In a small transport robot, a 9 kg battery stands in a bay between two side walls. This part closes one end of the bay, ties the walls together and carries what is fixed above. We need 1,000 a year, two per robot.

Measure from the battery-side face (y = 0, away from the battery positive), the top of the floor pan (z = 0) and the centreline (x = 0).

- Side walls: inner faces at x ±100.
- Floor pan: 4 mm steel, with two slots for locating tabs, 20.2 mm along x and 3 mm along y, centred at x ±55, y 1.
- A rubber pad, 150 × 24 mm, sticks to the battery side, centred at z 23.
- A hold-down strap seats at z 118, with M5 screws at x ±14, y 16.
- Two pillars of an electronics tray seat at the same height, with M4 threads at x ±84, y 16.
- All four are screwed from above; no spanner reaches underneath.
- The battery pushes with 36 N in the hardest stop.

Thirty-six newtons would let almost any sheet pass; what matters is a level seat for four threads and a square tie between the walls. A 2 mm S235 sheet, laser-cut and bent once, gives both.

It is 200 mm wide, to fill the gap between the walls for welding. The top folds 26 mm away from the battery, so the bay's face stays flat. With the screws at y 16, an M5 press nut 8.7 mm across clears the upright by about 10 mm and the flange's edge by 5.6 mm. The nuts are pressed in, since nobody can hold them later.

A window of 130 × 50 mm takes out weight. Its lower edge is at z 46, above the pad, which ends at 35. Two tabs 20 mm wide reach 3.5 mm into the pan, so they locate the part without standing out below.

The part in FreeCAD (millimetres):

```python
"""Bulkhead. An end of the battery bay; y = 0 is the face toward the battery."""

import FreeCAD as App
import Part
from FreeCAD import Vector

PAN_Z = 100
PAN_T = 4
PAN_TOP = PAN_Z + PAN_T
WALL_T = 2
WALL_X = 100
WALL_TAB = 20
BULKHEAD_TOP, BULKHEAD_FLANGE, BULKHEAD_TAB_X = 222, 26, 55
BATTERY = (192, 300, 130)
PAD = (150, 24, 3)
PAD_PLAY = 1
BULKHEAD_Y = BATTERY[1] / 2 + PAD_PLAY + PAD[2]
STRAP_SCREWS = (28, 2 * (BULKHEAD_Y + 16))
PILLAR_X = 84
CLINCH = {3: (4.2, 6.3, 1.5), 4: (5.4, 7.9, 2), 5: (6.4, 8.7, 2), 6: (8.7, 11, 4)}  # hole, body, height
SIDES = (1, -1)  # left, right


def bend_block(y, top, r):
    """A block from y to the flange's edge and from z = 0 to top, with its upper edge at y rounded to r."""
    block = Part.makeBox(2 * WALL_X, BULKHEAD_FLANGE - y, top, Vector(-WALL_X, y, 0))
    bend = [e for e in block.Edges if e.CenterOfMass.distanceToPoint(Vector(0, y, top)) < 1e-3]
    return block.makeFillet(r, bend)


height = BULKHEAD_TOP - PAN_TOP
bulkhead = bend_block(0, height, 2 * WALL_T).cut(bend_block(WALL_T, height - WALL_T, WALL_T))

tab_z = 2 * PAN_T - 1
tabs = [
    Part.makeBox(WALL_TAB, WALL_T, tab_z, Vector(s * BULKHEAD_TAB_X - WALL_TAB / 2, 0, -tab_z / 2))
    for s in SIDES
]
bulkhead = bulkhead.multiFuse(tabs).removeSplitter()

window = Part.makeBox(130, WALL_T, 50, Vector(-130 / 2, 0, height * 0.6 - 50 / 2))
window = window.makeFillet(15, [e for e in window.Edges if abs(e.Length - WALL_T) < 1e-3])
bulkhead = bulkhead.cut(window)

hole_y = STRAP_SCREWS[1] / 2 - BULKHEAD_Y
for x, d in ((STRAP_SCREWS[0] / 2, CLINCH[5][0]), (PILLAR_X, CLINCH[4][0])):
    for s in SIDES:
        hole = Part.makeCylinder(d / 2, 3 * WALL_T, Vector(s * x, hole_y, height - 2 * WALL_T))
        bulkhead = bulkhead.cut(hole)

result = bulkhead
Part.show(result)
```
